The nose hatch of a drone that stands out in showers needs a seal along its flat lower edge. The hatch comes off for every payload change.

Datum: the hatch's rear corner on the centre plane, with Y running forward in the sill's plane.
- The seal follows the fuselage's outline in that plane, supplied as a curve: about 534 mm across at its widest, with the nose at about Y 1150.
- It lies on the 2.0 mm edge of the fuselage wall and on a flush sill inside it, which starts at Y 12.
- The cover's rim, 1.9 mm thick, comes to rest 3 mm above the sill.
- Feet of screw lugs stand on the sill from 11 mm inside the outline.
- Another seal closes the rear edge, from Y 0 up over the crown.
- 60 a year.

The cover always stops 3 mm above the sill, so the seal's free thickness sets its squeeze. I take 4.5 mm closed-cell foam, which is compressed by a third. That takes up waviness in two formed shells without much force on the cover's screws.

The strip is 8 mm wide, measured inward from the fuselage's surface. It covers the 2 mm wall edge, where the rim presses, and leaves about 6 mm on the sill for glue. It also ends 3 mm short of the lug feet. At the tip of the nose the whole strip lies 1 mm further in, still under the rim.

I cut it by laser from sheet as one horseshoe, open at the rear. A straight strip would have to be bent round the tight nose, where it would buckle on the inside, and a strip in pieces would have joints that leak. The ends run back to Y 0 and press lightly on the crown's own seal, whose cord ends near Y 0.6. Ends at Y 3 would leave about 2 mm open to the rain at each corner. The sill starts only at Y 12, so the strip's last 12 mm rest on the 2 mm wall edge alone, and the 6 mm inside it have neither support nor glue. I ask the sill's designer to start the sill at Y 0 too, 12 mm further back.

CAD program (CadQuery, mm):

```python
"""Hatch gasket. X and Y run from the brief's datum; Z 0 is the middle of its free thickness, 2.25 above the sill."""

import math
import cadquery as cq

HULL = [
    (-620, 194, 480, 823, 655, 4.0, 4.4),
    (-450, 213, 470, 848, 650, 4.1, 5.0),
    (-250, 224, 469, 860, 648, 4.2, 5.0),
    (0, 232, 469, 858, 645, 4.1, 5.0),
    (330, 241, 469, 846, 635, 3.4, 5.0),
    (650, 256, 469, 892, 615, 2.4, 5.0),
    (900, 268, 460, 960, 595, 2.2, 4.4),
    (1100, 266, 450, 968, 572, 2.1, 3.6),
    (1300, 234, 450, 900, 542, 2.1, 2.8),
    (1450, 160, 468, 762, 520, 2.0, 2.3),
    (1545, 0, 512, 512, 512, 2.0, 2.0),
]
NOSE = HULL[-1][0]
TAIL_END = -612
HULL_DRAFT = 1.5
SEAM_Y = 420
SEAM_Z = 765
SEAM_SLOPE = 12
SILL = cq.Plane.XY((0, SEAM_Y, SEAM_Z)).rotated((-SEAM_SLOPE, 0, 0))
GASKET_FREE = 4.5
GASKET_WIDTH = 8


def hull_row(y):
    """The fuselage's row at y. Rows blend over the root of the distance from the nose, which rounds it."""
    knots = [-math.sqrt(NOSE - row[0]) for row in HULL]
    s = -math.sqrt(NOSE - y)
    k = min(max(sum(knot <= s for knot in knots), 1), len(HULL) - 1) - 1
    step = knots[k + 1] - knots[k]
    t = (s - knots[k]) / step

    def slope(i, column):
        if i == 0:
            return 2 * (HULL[1][column] - HULL[0][column]) - slope(1, column)
        a, b = i - 1, min(i + 1, len(HULL) - 1)
        return step * (HULL[b][column] - HULL[a][column]) / (knots[b] - knots[a])

    return [
        (1 - t) ** 2 * ((1 + 2 * t) * HULL[k][c] + t * slope(k, c)) + t**2 * ((3 - 2 * t) * HULL[k + 1][c] + (t - 1) * slope(k + 1, c)) for c in range(1, 7)
    ]


def hull_level(x, y, z):
    """1 on the fuselage's surface, less inside it. Crown and keel lean away from the centre seam by the draft."""
    half, keel, crown, widest, above, below = hull_row(y)
    high, power = (crown - widest, above) if z > widest else (widest - keel, below)
    high -= abs(x) * math.tan(math.radians(HULL_DRAFT))
    return abs(x / half) ** power + abs((z - widest) / high) ** power


def hull_normal(x, y, z):
    return cq.Vector(*(hull_level(x + a, y + b, z + c) - hull_level(x - a, y - b, z - c) for a, b, c in ((0.01, 0, 0), (0, 0.01, 0), (0, 0, 0.01)))).normalized()


def hull_hit(origin, way, inset=0.0):
    """Where a ray from inside comes within inset of the fuselage's surface."""
    way = way.normalized()
    near, far = 0, 1500
    while far - near > 0.002:
        middle = (near + far) / 2
        point = origin + way * middle
        near, far = (middle, far) if TAIL_END - 30 < point.y < NOSE - 0.02 and hull_level(*point.toTuple()) < 1 else (near, middle)
    point = origin + way * near
    return point - way * (inset / hull_normal(*point.toTuple()).dot(way))


def hull_reach(place, start, angle, inset):
    """The point of the plane place, seen from start at that angle, that comes within inset of the fuselage's surface."""
    x, y = math.sin(math.radians(angle)), math.cos(math.radians(angle))
    origin = place.toWorldCoords((start[0], start[1], 0))
    way = place.toWorldCoords((x, y, 0)) - place.origin
    reach = (hull_hit(origin, way, inset) - origin).Length
    return start[0] + x * reach, start[1] + y * reach


def horseshoe(outer, inner):
    """A band along the hatch's sill, between two insets from the fuselage's surface."""
    rays = [((0, 37 * k), 90) for k in range(24)] + [((0, 900), 90 - 7.5 * k) for k in range(13)]
    runs = []
    for inset in (outer, inner):
        right = [hull_reach(SILL, start, angle, inset + (angle == 0)) for start, angle in rays]
        runs.append(right + [(-x, y) for x, y in right[-2::-1]])
    there, back = runs[0], runs[1][::-1]
    return (
        cq.Workplane("XY")
        .spline(there, parameters=list(range(len(there))))
        .lineTo(*back[0])
        .spline(back, parameters=list(range(len(back))))
        .close()
    )


outline = horseshoe(0, GASKET_WIDTH)  # its ends meet the crown's seal
thickness = GASKET_FREE

result = outline.extrude(thickness / 2, both=True)
```
